In a small solenoid pilot valve this plunger shuts the air inlet at rest, and when lifted 0.8 mm shuts the vent instead. Datum: its front face at rest; z toward the vent.

- Guide tube: 7.5 mm bore from z = 6.15, with a 9.2 mm pocket from z = 3.15. Ahead is an 11 mm chamber.
- Return spring: 7.8 mm inside, 8.9 mm outside, between the plunger at z = 1 and the tube at 6.15.
- Fixed core: pole face at 24.8; vent seat at 24.3.
- Two rubber pads, 2.8 × 2 mm with a 3.7 × 0.8 mm foot, one flush in each end. The rear one must yield 0.5 mm, on a spring 2.7 mm across and 7 mm long.
- A hand-worked pin lifts the front face from 3.8 mm off the axis outward.
- Air from a 1 mm inlet must pass along it to the vent.
- 20,000 a year.

The coil must attract it and moist air must not rust it, so it is turned from soft-magnetic 430 stainless bar. It is 7.4 mm across, for 0.1 mm of play, and 24 mm long, which leaves the 0.8 mm stroke to the core.

A flange at the front, 9.4 mm across and 1 mm thick, seats the spring. It also gives the hand pin 0.9 mm of rim to lift.

Each end has a 3 mm pocket with an undercut that holds a pad by its foot. The front one is 2 mm deep and keeps its pad still. The rear one is 9 mm deep, for pad and spring, and its longer undercut lets the pad travel 0.8 mm where 0.5 is needed.

Two milled flutes, 1.5 mm wide and 1 mm deep, give the air about 3 mm² against the inlet's 0.8 mm². A 1 mm cross hole joins them to the rear pocket, so that no air is trapped behind the sliding pad.

CAD program (FreeCAD, mm):

```python
"""Plunger."""

import FreeCAD as App
import Part
from FreeCAD import Vector

TUBE_BORE = 7.5
PLUNGER_D, PLUNGER_L, FLANGE_D, FLANGE_T = TUBE_BORE - 0.1, 24, 9.4, 1
FLUTE_W, FLUTE_DEPTH, FLUTE_START = 1.5, 1, 3
PAD_D, PAD_T, PAD_FOOT_D, PAD_FOOT_T, PAD_PLAY, PAD_TRAVEL = 2.8, 2, 3.7, 0.8, 0.2, 0.8
POCKET_D, REAR_POCKET, BLEED_D, BLEED_Z = PAD_D + PAD_PLAY, 9, 1, 18

plunger = Part.makeCylinder(PLUNGER_D / 2, PLUNGER_L).fuse(Part.makeCylinder(FLANGE_D / 2, FLANGE_T))

# An undercut pocket in each end holds a pad by its foot; the vent's pad slides on a spring, in a room that a cross hole bleeds
front_pocket = Part.makeCylinder(POCKET_D / 2, PAD_T).fuse(
    Part.makeCylinder(PAD_FOOT_D / 2, PAD_FOOT_T, Vector(0, 0, PAD_T - PAD_FOOT_T))
)
rear_pocket = Part.makeCylinder(POCKET_D / 2, REAR_POCKET, Vector(0, 0, PLUNGER_L - REAR_POCKET)).fuse(
    Part.makeCylinder(
        (PAD_FOOT_D + PAD_PLAY) / 2,
        PAD_FOOT_T + PAD_TRAVEL,
        Vector(0, 0, PLUNGER_L - PAD_T - PAD_TRAVEL),
    )
)
bleed = Part.makeCylinder(BLEED_D / 2, FLANGE_D, Vector(-FLANGE_D / 2, 0, BLEED_Z), Vector(1, 0, 0))
plunger = plunger.cut(front_pocket).cut(rear_pocket).cut(bleed)

# Two flutes lead the air past the plunger to the vent
for side in (-1, 1):
    x = side * (PLUNGER_D / 2 - FLUTE_DEPTH)
    left = Vector(x, -FLUTE_W / 2, FLUTE_START + FLUTE_W / 2)
    right = Vector(x, FLUTE_W / 2, FLUTE_START + FLUTE_W / 2)
    sides = Part.makePolygon(
        [right, Vector(x, FLUTE_W / 2, PLUNGER_L), Vector(x, -FLUTE_W / 2, PLUNGER_L), left]
    )
    end = Part.Arc(left, Vector(x, 0, FLUTE_START), right).toShape()
    flute = Part.Face(Part.Wire(sides.Edges + [end])).extrude(Vector(side * 2 * FLUTE_DEPTH, 0, 0))
    plunger = plunger.cut(flute)

result = plunger.removeSplitter()
Part.show(result)
```
